- Lift-out debris basket of a pool robot: at least 1.5 L, 0.5 kg wet.
- Axes in mm: x from the middle, y rearward from midway between the axles, z up from the pool floor.
- It drops through an opening of x ±108, y 36.5 to 123.5, whose front edge steps forward to y 29 beyond x ±44. It stands on ribs at z 24.
- Water enters by a nozzle 144 × 29 outside, centred at y 94, ending at z 38. A rubber flap 2 thick shuts the entry. A steel strip 1.5 thick clamps it; their three 2.9 mm screws lie at x 0 and ±60, y 72, where the flap has 5.7 mm holes.
- Water leaves through the walls, by 150 micron cloth 0.3 thick.
- A cover rests on the rim at z 160. Its skirt laps the rim outside, 7 deep and with 0.2 of gap, and holds the walls there. It swings on 3 mm pins at x ±55, y 35, z 154, and its catch hooks under a barb at y 119, z 147.
- A clogged filter sees 8 kPa from inside.
- Chlorinated water; rinsed with a hose; 30,000 a year.

The opening and the seat set the outside: 210 × 79.5 mm at the rim and 136 mm high. With 2 mm walls that holds about 2 L before the inlet and the cover take their share.

Polypropylene stands chlorine and lets cloth of the same plastic be welded in; the frame's has 30 % glass, for strength. The frame is injection moulded; four slides form the windows and the ribs outside, and two more the pin holes.

There are 36 windows: twelve of 40 × 31 mm in each long wall and six of 23 × 31 mm in each end. Together they open 38,000 mm², about eleven times the inlet. Bars of 6 mm part them. At 8 kPa a large window carries 10 N, and since the cloth lies inside, the flow presses it onto the bars instead of off its weld.

Each of the six upright bars of the long walls has a rib outside. Such a bar takes a strip 46 mm wide, 0.37 N/mm, over some 130 mm from the floor to the cover's skirt: 0.37 × 130² / 8 = 780 N·mm. Without the rib, a section of 6 × 2 mm (4 mm³) would see about 195 MPa, and plain polypropylene yields near 30 MPa. The rib is 5.6 mm wide and at mid-height 3 mm high. That gives 24 mm³ and 33 MPa: still too much for the plain plastic, but with 30 % glass its strength is about 75 MPa. The frame is gated in the floor, so that the plastic runs up these bars and its weld lines fall in the level ones, which carry less.

The ribs pass the opening with 0.75 mm to spare in front and 2.25 mm behind. The windows end at z = 137.5, so that the ribs run on into the solid band under the rim. There they slope off by z = 140.5, so as not to catch under the opening's edge, and stay clear of the cover's catch. The cloths are centred on the windows, at z = 85.

The pin holes are 3.0 mm, since the knuckles of this stiffer plastic may crack round a pin pressed into 2.95 mm. The knurled end of each pin holds it.

The entry is a chimney up to z = 44 that slips over the nozzle with 0.3 mm of gap. The flap closes on its top. Pairs of knuckles at the front rim hold the cover's pins, and a small barb at the rear takes its catch.

CAD program (CadQuery, mm):

```python
"""Basket."""

import math
import cadquery as cq

RIB_DRAFT = 0.6
SIDES = (1, -1)
INLET_Y = 94
INLET_W = 140
INLET_D = 25
STRIP_PITCH = 60
INLET_FLAP_T = 2
SPIGOT_D, SQUEEZED = 5.4, 0.85  # a strip seats on spigots, with its rubber at this share of its thickness
PIN_D = 3
BASKET_X, BASKET_FRONT, BASKET_REAR, BASKET_FOOT, BASKET_TOP, BASKET_WALL = 105, 39.5, 119, 24, 160, 2
BASKET_Y = (BASKET_FRONT + BASKET_REAR) / 2
PANE_W = 40
SIDE_PANE_W = 23
PANE_H = 31
MULLION = 6
PANE_Z = 85
BAR_RIB_OUT, BAR_RIB_TOP = 2.25, 138  # how far the ribs stand out beyond the rim, and where they begin to slope off
SKIRT_H = 7
KNUCKLE_X = 55
KNUCKLE_Y = 35
KNUCKLE_W = 7
KNUCKLE_REACH = 7.3
KNUCKLE_Z = BASKET_TOP - SKIRT_H + 1
KNUCKLE_ROUND = 2.5
CHIMNEY_Z = 44
FLAP_SCREW_Y = 72


def tan(degrees):
    return math.tan(math.radians(degrees))


def block(x0, x1, y0, y1, z0, z1, r=0, draft=0):
    """A rectangle at z0, drawn to z1 and narrowing by the draft on its way."""
    profile = cq.Sketch().rect(x1 - x0, y1 - y0)
    if r:
        profile = profile.vertices().fillet(r).reset()
    plane = cq.Plane(((x0 + x1) / 2, (y0 + y1) / 2, z0), (1, 0, 0), (0, 0, 1 if z1 > z0 else -1))
    return cq.Workplane(plane).placeSketch(profile).extrude(abs(z1 - z0), taper=draft)


def across(corners, x0, x1):
    """A side profile (y, z), drawn from x0 to x1."""
    return cq.Workplane("YZ", origin=(x0, 0, 0)).polyline(corners).close().extrude(x1 - x0)


def turned(corners, x, y):
    """A profile (r, z), revolved about the upright through x, y."""
    return cq.Workplane("XZ", origin=(x, y, 0)).polyline(corners).close().revolve(360, (0, 0, 0), (0, 1, 0))


def post(d, z0, z1, x, y):
    """A round boss: d at z0, growing by the draft toward z1."""
    return turned([(0, z0), (d / 2, z0), (d / 2 + abs(z1 - z0) * tan(RIB_DRAFT), z1), (0, z1)], x, y)


def pilot(screw, mouth, end, x, y):
    """The cored hole of a thread-forming screw, 0.8 of its diameter, with a lead-in; it runs down from its mouth."""
    r = 0.4 * screw
    return turned([(0, mouth + 0.2), (r + 0.6, mouth + 0.2), (r, mouth - 0.4), (r - (mouth - end) * tan(0.5), end), (0, end)], x, y)


def rib(x0, x1, y0, y1, crest, root):
    """A straight rib: its outline at the height crest, growing by the draft toward root."""
    grow = abs(root - crest) * tan(RIB_DRAFT)
    return block(x0 - grow, x1 + grow, y0 - grow, y1 + grow, root, crest, draft=RIB_DRAFT)


def inlet(grow, z0, z1, draft=RIB_DRAFT):
    return block(-INLET_W / 2 - grow, INLET_W / 2 + grow, INLET_Y - INLET_D / 2 - grow, INLET_Y + INLET_D / 2 + grow, z0, z1, 4 + grow, draft)


def basket_layer(inset, z0):
    """The basket's drafted outline, from the top down to z0."""
    return block(inset - BASKET_X, BASKET_X - inset, BASKET_FRONT + inset, BASKET_REAR - inset, BASKET_TOP, z0, 10 - inset, RIB_DRAFT)


def basket_walls():
    """For each wall a place on its inner face, level with the middle pane and with z outward; its number of panes in a row, and their width."""
    inset = BASKET_WALL + (BASKET_TOP - PANE_Z) * tan(RIB_DRAFT)
    depth, width = (BASKET_REAR - BASKET_FRONT) / 2 - inset, BASKET_X - inset
    return [(cq.Location((0, BASKET_Y, PANE_Z), (0, 0, 1), turn) * cq.Location((0, -reach, 0), (1, 0, 0), 90 + RIB_DRAFT), columns, pane)
            for turn, reach, columns, pane in ((0, depth, 4, PANE_W), (180, depth, 4, PANE_W), (90, width, 2, SIDE_PANE_W), (270, width, 2, SIDE_PANE_W))]


def bar_ribs():
    """Outside the upright bars of the long walls, which a clogged filter bends. Their crests are upright, and slope off on top so as not to catch under the opening's edge."""
    front, rear, pitch = BASKET_FRONT - BAR_RIB_OUT, BASKET_REAR + BAR_RIB_OUT, PANE_W + MULLION
    room = across([(front, BASKET_FOOT + BASKET_WALL), (rear, BASKET_FOOT + BASKET_WALL), (rear, BAR_RIB_TOP), (rear - 3, BAR_RIB_TOP + 3), (front + 3, BAR_RIB_TOP + 3), (front, BAR_RIB_TOP)], -60, 60)
    half = (MULLION - 0.4) / 2
    return [room.intersect(rib(x - half, x + half, BASKET_FOOT - PANE_Z, BAR_RIB_TOP + 4 - PANE_Z, BASKET_WALL + 4, 1).val().moved(place))
            for place, _, _ in basket_walls()[:2] for x in (-pitch, 0, pitch)]


def knuckle(x0, x1, r=3.3):
    return (
        across([(KNUCKLE_Y - r, KNUCKLE_Z - r), (BASKET_FRONT + 1, KNUCKLE_Z - r), (BASKET_FRONT + 1, BASKET_TOP), (KNUCKLE_Y - r - 0.1, BASKET_TOP)], x0, x1)
        .edges("|X").edges("<Z").edges("<Y").fillet(r)
        .edges("|X").edges(">Z").edges("<Y").fillet(KNUCKLE_ROUND)
    )


STRIP_HOLES = (-STRIP_PITCH, 0, STRIP_PITCH)

floor, barb = BASKET_FOOT + BASKET_WALL, BASKET_TOP - 13

basket = basket_layer(0, BASKET_FOOT).cut(basket_layer(BASKET_WALL, floor))
basket = basket.union(inlet(4.4, BASKET_FOOT + 1, CHIMNEY_Z))
for x in STRIP_HOLES:
    basket = basket.union(post(6.8, CHIMNEY_Z, floor - 1, x, FLAP_SCREW_Y))
    basket = basket.union(post(SPIGOT_D, CHIMNEY_Z + SQUEEZED * INLET_FLAP_T, CHIMNEY_Z - 1, x, FLAP_SCREW_Y))
basket = basket.union(rib(-INLET_W / 2, INLET_W / 2, FLAP_SCREW_Y - 1.3 / 2, FLAP_SCREW_Y + 1.3 / 2, CHIMNEY_Z, floor - 1))
for side in SIDES:
    for way in SIDES:
        basket = basket.union(knuckle(side * KNUCKLE_X + way * (KNUCKLE_W / 2 + 0.3), side * KNUCKLE_X + way * KNUCKLE_REACH))
basket = basket.union(across([(BASKET_REAR - 1, barb), (BASKET_REAR + 0.9, barb), (BASKET_REAR + 0.9, barb + 0.6), (BASKET_REAR - 1, barb + 5)], -4, 4))
for bar_rib in bar_ribs():
    basket = basket.union(bar_rib)

basket = basket.cut(inlet(2.3, BASKET_FOOT - 1, CHIMNEY_Z + 1))
basket = basket.cut(inlet(3.5, BASKET_FOOT - 0.2, BASKET_FOOT + 1.2, 45))
for x in STRIP_HOLES:
    basket = basket.cut(pilot(2.9, CHIMNEY_Z + SQUEEZED * INLET_FLAP_T, floor + 0.5, x, FLAP_SCREW_Y))
for side in SIDES:
    pin = (
        cq.Workplane("YZ", origin=(side * KNUCKLE_X, KNUCKLE_Y, KNUCKLE_Z))
        .circle(PIN_D / 2)
        .extrude(KNUCKLE_REACH + 1, both=True)
    )
    basket = basket.cut(pin)
for place, columns, pane in basket_walls():
    panes = (
        cq.Workplane("XY", origin=(0, 0, -0.2))
        .rarray(pane + MULLION, PANE_H + MULLION, columns, 3)
        .rect(pane, PANE_H)
        .extrude(BASKET_WALL + 0.4)
        .edges("|Z")
        .fillet(1.5)
    )
    basket = basket.cut(panes.val().moved(place))

result = basket
```
